Every tool on this welding robot bolts to one rotating output piece, whose face must follow ISO 9409-1-40-4-M6: pilot 50 mm, recess 25 mm, four M6 on a 40 mm circle and a 6 mm dowel. Behind that face, a crossed roller bearing of 50 mm bore lies from 11 to 19 mm, a seal for a 55 mm shaft from 5 to 10 mm, and the drive's thin steel cup ends at 23.5 mm with a boss of 27.6 mm, an 11 mm bore and six M5 holes on a 19 mm circle. A separate ring of 28 mm bore with six M3 screws on a 43 mm circle clamps the bearing's inner race from behind and reaches 2.5 mm into its bore. The drive twists with up to 32 N m and the tool tips with 10 N m, amid spatter; 1,200 a year.

The torque should run from the drive's cup to the tool without a joint on the way, so this is one solid piece. It is turned from C45 bar and nickel-plated against rust, since a painted pilot would lose its fit.

From the front come the 50 mm pilot, a 55 mm seal track whose rear shoulder stops the bearing, and a 50 mm seat inside the race. The seat is 5.1 mm long and ends 0.4 mm before the clamp ring, so that ring draws on the race only.

A solid boss of 27.6 mm goes on through the clamp ring to the cup, and a 10.96 mm pilot centres it. Six M5 at 8 kN pass 6 × 8,000 × 0.15 × 0.0095 = 68 N m, twice the drive's peak. The M3 screws carry no torque.

Threads enter from both sides. The M6 are 10 mm deep and the M3 5 mm, which leaves 1.1 mm between their ends.

The part in build123d (millimetres):

```python
"""Tool flange. z runs from the wrist's centre toward the tool, and the face that takes the tool lies at z = 95."""

import math
from collections import namedtuple
from build123d import *

UP = (Align.CENTER, Align.CENTER, Align.MIN)
DOWN = (Align.CENTER, Align.CENTER, Align.MAX)
WAY = {"+X": (1, 0, 0), "-X": (-1, 0, 0), "+Y": (0, 1, 0), "-Y": (0, -1, 0), "+Z": (0, 0, 1), "-Z": (0, 0, -1)}
PILOT_PLAY = 0.04  # a pilot is this much under its H7 bore
CLAMP_GAP = 0.4  # under a clamp ring, so that it bears on a bearing that is 0.12 under its width
Holes = namedtuple("Holes", "side level at d depth tapped recess frame slots", defaults=(False, None, Location(), 0))
Turned = namedtuple("Turned", "start outer inner edge", defaults=((), 0.5))


def polar(radius, angle, centre=(0, 0)):
    return centre[0] + radius * math.cos(math.radians(angle)), centre[1] + radius * math.sin(math.radians(angle))


def ring(diameter, count, start=0, centre=(0, 0)):
    return [polar(diameter / 2, start + 360 * k / count, centre) for k in range(count)]


def pilot(diameter):
    return diameter - PILOT_PLAY


def zero_mark(side, level, spot, frame=Location(), depth=2):
    """A dimple on each side of a joint; the two line up at the axis's zero, which tells the encoder its turn"""
    return Holes(side, level + 0.5 * sum(WAY[side]), [spot], 2, depth, frame=frame)


WRIST_LENGTH = 95
DOWEL = (6, 10)
DOWEL_SEAT = 6
SLOT_PLAY = 2  # a dowel's slot is this much longer than wide
WAVE_BOSS = 27.6
WAVE_BORE = 11
WAVE_BOSS_PCD = 19
CUP_SCREW = 5  # six, at 8 kN each, pass 68 N m
T_BEARING = (50, 66, 8)
T_BEARING_Z = 76
T_OUTPUT_Z = T_BEARING_Z - 4.5
NOSE_END = T_BEARING_Z + T_BEARING[2]
T_SEAL, NOSE_RING_END = (55, 63, 5), NOSE_END + 6
FLANGE_MARK = zero_mark("+X", 25, (0, WRIST_LENGTH - 2.5))
FLANGE_DISC_END = T_BEARING_Z + 2.5
FLANGE_DISC_SCREWS = ring(43, 6)
FLANGE = Turned(T_OUTPUT_Z - 3, [(pilot(WAVE_BORE), T_OUTPUT_Z), (WAVE_BOSS, FLANGE_DISC_END + CLAMP_GAP), (T_BEARING[0], NOSE_END), (T_SEAL[0], NOSE_RING_END), (50, WRIST_LENGTH)],
                [(0, 89), (25, WRIST_LENGTH)])  # ISO 9409-1-40-4-M6
FLANGE_HOLES = dict(
    tool=Holes("+Z", WRIST_LENGTH, ring(40, 4, 45), 6, 10, True),
    dowel=Holes("+Z", WRIST_LENGTH, [(0, 20)], DOWEL[0], DOWEL_SEAT),
    disc=Holes("-Z", FLANGE_DISC_END + CLAMP_GAP, FLANGE_DISC_SCREWS, 3, 5, True),
    wave=Holes("-Z", T_OUTPUT_Z, ring(WAVE_BOSS_PCD, 6), CUP_SCREW, 10, True))


def places(holes, lift=0):
    """The mouth of each hole, lifted off its face, with z pointing out."""
    out, k = Vector(WAY[holes.side]), "XYZ".index(holes.side[1])
    return [holes.frame * Plane(Vector(*p[:k], holes.level, *p[k:]) + out * lift, z_dir=out).location for p in holes.at]


def dowel_slots(pair):
    mouths = [place.position for place in places(pair)]
    with BuildSketch(mode=Mode.PRIVATE) as slot:
        SlotCenterToCenter(SLOT_PLAY, pair.d)
    for mouth in mouths[:pair.slots]:
        extrude(Plane(mouth, x_dir=mouths[1] - mouths[0], z_dir=WAY[pair.side]) * slot.sketch, -pair.depth, mode=Mode.SUBTRACT)


def drill(*sets):
    for pair in (holes for holes in sets if holes.slots):
        dowel_slots(pair)
    for holes in (holes for holes in sets if holes.at[holes.slots:]):
        with Locations(*places(holes)[holes.slots:]):
            if holes.recess:
                Cylinder(holes.recess[0] / 2, holes.recess[1], align=UP, mode=Mode.SUBTRACT)
            Cylinder(holes.d / 2, holes.depth, align=DOWN, mode=Mode.SUBTRACT)


def outline(points, plane=Plane.XY):
    """A closed sketch through points; a third number rounds that corner."""
    with BuildSketch(mode=Mode.PRIVATE) as sketch:
        with BuildLine():
            Polyline(*[p[:2] for p in points], close=True)
        make_face()
        for x, y, radius in (p for p in points if len(p) > 2):
            fillet(sketch.vertices().sort_by_distance((x, y, 0))[0], radius)
    face = sketch.sketch.face()
    return plane * (face if face.normal_at().Z > 0 else -face)


def about_x(y, z):
    """The plane of a (radius, x) profile, and the axis that it is revolved about."""
    return Plane((0, y, z), x_dir=(0, 0, -1), z_dir=(0, -1, 0)), Axis((0, y, z), (1, 0, 0))


def spin(points, centre=None, mode=Mode.ADD):
    plane, axis = about_x(*centre) if centre else (Plane.XZ, Axis.Z)
    return revolve(outline(points, plane), axis, mode=mode)


def half_section(piece):
    """The (radius, z) outline of a turned piece, with a chamfer on each outside corner."""
    def stairs(steps):
        return [(d / 2, z) for (d, end), begin in zip(steps, [piece.start, *(s[1] for s in steps)]) for z in (begin, end)]
    loop = stairs(piece.outer) + stairs(piece.inner or [(0, piece.outer[-1][1])])[::-1]
    points = []
    for before, here, after in zip(loop[-1:] + loop, loop, loop[1:] + loop[:1]):
        come, go = Vector(here) - Vector(before), Vector(after) - Vector(here)
        if here[0] and come.cross(go).Z > 0:
            points += [tuple(Vector(here) - come.normalized() * piece.edge)[:2], tuple(Vector(here) + go.normalized() * piece.edge)[:2]]
        else:
            points.append(here)
    return points


def turned(piece, *holes):
    with BuildPart() as part:
        spin(half_section(piece))
        drill(*holes)
    return part.part


result = turned(FLANGE, *FLANGE_HOLES.values(), FLANGE_MARK)
```
